Three lamps must glow blue through the chest of a toy robot. This part is the window over one of them.

- It is fitted from inside, against a flat round seat 8.8 mm across.
- From the seat it passes outward through a hole of at least 6.1 mm. Round the hole, the chest's outer face lies up to 6.4 mm in front of the seat, and the window must still stand proud of it.
- The lamp sits on a board about 13 mm behind the seat. Its light should fill the window.
- The next lamp is 13.5 mm away.
- It must not come out through the front, even if its joint fails.
- Small hands will touch it, and water may be spilt on it.
- 300,000 a year.

Clear blue polycarbonate, moulded in a polished cavity, takes knocks better than acrylic and needs no paint. The body is 6 mm across, which leaves at least 0.05 mm all round. It is 7.4 mm high, so it stands 1 mm proud even of the farthest face. The tip's edge is rounded by 2.5 mm, which makes the dome and leaves no sharp corner.

Behind the seat an 8.4 mm flange, 1.1 mm thick, is wider than the hole, so the window can't leave through the front. It also gives the cement its area.

A solid plug would sink as it cooled and show a dimple. I core it from behind to a 3.8 mm bore, which leaves walls of 1.1 to 1.2 mm in body and tip and lets the light up close to the tip. The core pin is finely blasted, not polished, so the bore comes out matt and spreads the light across the window. With both faces clear, only the lamp's small bright spot would show. Both bore and body taper toward the tip, so the piece leaves a plain two-plate mould.

The part in OpenSCAD (millimetres):

```openscad
// Dome.

$fn = 96;

DOME_D = 6;
height = 7.4;

roof = 1.2;
rim_z = -1.1;
bore_r = 1.9;       // at the rim
bore_top_r = 1.75;
top_r = DOME_D / 2 - 0.1;

steps = $fn / 4;

// Arc rounding the top corner (x, z) of a wall that leans inwards by tilt,
// from the wall up to the flat top.
function top_arc(x, z, r, tilt) =
    let (cx = x - r / tan((90 + tilt) / 2), cz = z - r)
    [for (i = [0 : steps])
        let (a = tilt + (90 - tilt) * i / steps)
        [cx + r * cos(a), cz + r * sin(a)]];

function reversed(points) =
    [for (i = [len(points) - 1 : -1 : 0]) points[i]];

outer_arc = top_arc(top_r, height, 2.5,
                    atan((DOME_D / 2 - top_r) / height));
inner_arc = top_arc(bore_top_r, height - roof, 1.4,
                    atan((bore_r - bore_top_r) / (height - roof - rim_z)));

rotate_extrude()
    polygon(concat(
        [
            [bore_r, rim_z],
            [DOME_D / 2 + 1.2, rim_z],
            [DOME_D / 2 + 1.15, 0],
            [DOME_D / 2, 0]
        ],
        outer_arc,
        [[0, height], [0, height - roof]],
        reversed(inner_arc)
    ));
```
